In the gearbox of a 50 kW wind turbine, this part keeps the slow gear wheel and the rear bearing of the main shaft apart. A locknut behind the bearing clamps the stack.

- Datum: front face of the bearing's inner ring, bore 100 mm with a 2 mm edge.
- The wheel's rear face lies 72 mm ahead of it. The wheel's bore is 110 mm with a 1 mm chamfer, and has a keyway 28 mm wide and 6.4 mm deep.
- The ground shaft between them measures 100.03 mm; the part must slide over it.
- Another gear's teeth pass 66.7 mm from the shaft's axis, from 4 to 64 mm ahead of the datum.
- Axial load: 10 kN of rotor thrust at overspeed plus 20 kN from the pitch cylinder, 30 kN in all, besides the nut's preload.
- It turns at 65 rpm in gear oil.
- 12 a year.

Rotor thrust reaches the rear bearing through this part, so it is a plain, stiff sleeve with two square ends. I turn it from C45 hollow bar, part it off and face it to 72 mm.

The outside has to lie between two limits. Below 112 mm it would miss the wheel, whose chamfered bore opens to that size. Above 133 mm it would touch the passing teeth. At 120 mm it clears them by 6.7 mm.

With 1 mm chamfers, the sleeve meets the wheel between 112 and 118 mm. Less the keyway, that leaves about 1,000 mm², so 30 kN presses with 30 MPa (30,000 / 1,000), which is light for C45.

The bore is 100.2 mm. The 0.17 mm of play lets the sleeve slide over the ground bearing seat without marking it.

The model, in FreeCAD:

```python
"""Rear spacer."""

import FreeCAD as App
import Part
from FreeCAD import Vector

LEAD_IN = 1  # chamfer of turned edges
SLOW_FACE = (-22, 88)
CASE_IN = 94

bore = 100.2
outside = 120
width = CASE_IN + SLOW_FACE[0]
lead = LEAD_IN

sleeve = Part.makeCylinder(outside / 2, width).cut(Part.makeCylinder(bore / 2, width))
sleeve = sleeve.makeChamfer(lead, [e for e in sleeve.Edges if isinstance(e.Curve, Part.Circle)])

result = sleeve
Part.show(result)
```
